- Connects a hydraulic cylinder's eye to a fork. The knife and saw cylinders of a harvester head need ten of them.
- Fork: two 12 mm lugs, 28 mm apart, bored 25 mm.
- Eye: 26 mm wide, with its own greased spherical bearing, which should do all the turning.
- Each lug has an M6 thread, 20 mm from the bore's axis.
- Largest cylinder: 50 mm bore at 28 MPa, so 55 kN.
- Shock, mud, and removal with hand tools.
- 3,000 a year.

Half of 55 kN acts at each lug, 13.5 mm from where the eye's half pushes back. That is 371 Nm, or 242 MPa in a 25 mm pin; mild steel would have little in reserve, so it is 42CrMo4, turned, hardened and ground to 24.94 mm.

The bearing turns only if the pin does not. A flat head, 52 mm across and 6 mm thick, therefore has a 6.5 mm hole at 20 mm radius for an M6 screw into the lug. That screw also holds the pin in. A circlip groove beyond the 52 mm grip, with 0.8 mm of play, is the second safeguard, since a lost pin leaves a knife or the saw swinging free.

The shank ends 58.5 mm below the head and is chamfered to find the second lug. One size serves all ten places, so the contractor carries a single spare. It is blackened against rust in store.

The part in FreeCAD (millimetres):

```python
"""Cylinder pin."""

import FreeCAD as App
import Part
from FreeCAD import Vector

LUG_T = 12
FORK_GAP = 28
PLAY = 0.06  # comes off a pin
CLIP_PLAY = 0.8
CIRCLIP = {25: (23.9, 1.2, 3.5)}  # DIN 471: groove, thickness, width
KEEPER = {25: (6, 20, 52)}  # a screw through its head keeps a pin from turning and from working out: thread, its radius, the head
PIN_HEAD_T = 6


def turned(profile):
    """A piece about z from its half section, (radius, z) corners."""
    points = [Vector(r, 0, z) for r, z in profile]
    face = Part.Face(Part.makePolygon(points + points[:1]))
    return face.revolve(Vector(0, 0, 0), Vector(0, 0, 1), 360)


def pin_profile(d, grip, head, head_h=PIN_HEAD_T):
    """A headed pin, pointing down, with a DIN 471 groove beyond its grip."""
    (groove, t, _), r, end, near = CIRCLIP[d], (d - PLAY) / 2, -grip - 6.5, -grip - CLIP_PLAY
    return [(0, end), (r - 1, end), (r, end + 1), (r, near - t - 0.1), (groove / 2, near - t - 0.1), (groove / 2, near), (r, near),
            (r, 0), (head / 2, 0), (head / 2, head_h - 1), (head / 2 - 1, head_h), (0, head_h)]


FORK_W = FORK_GAP + 2 * LUG_T
d, grip, head = 25, FORK_W, KEEPER[25][2]  # diameter, grip, head

profile = pin_profile(d, grip, head)
thread, keeper_r, _ = KEEPER[d]
keeper = Part.makeCylinder((thread + 0.5) / 2, PIN_HEAD_T + 2, Vector(-keeper_r, 0, PIN_HEAD_T), Vector(0, 0, -1))

piece = turned(profile).cut(keeper)

result = piece
Part.show(result)
```
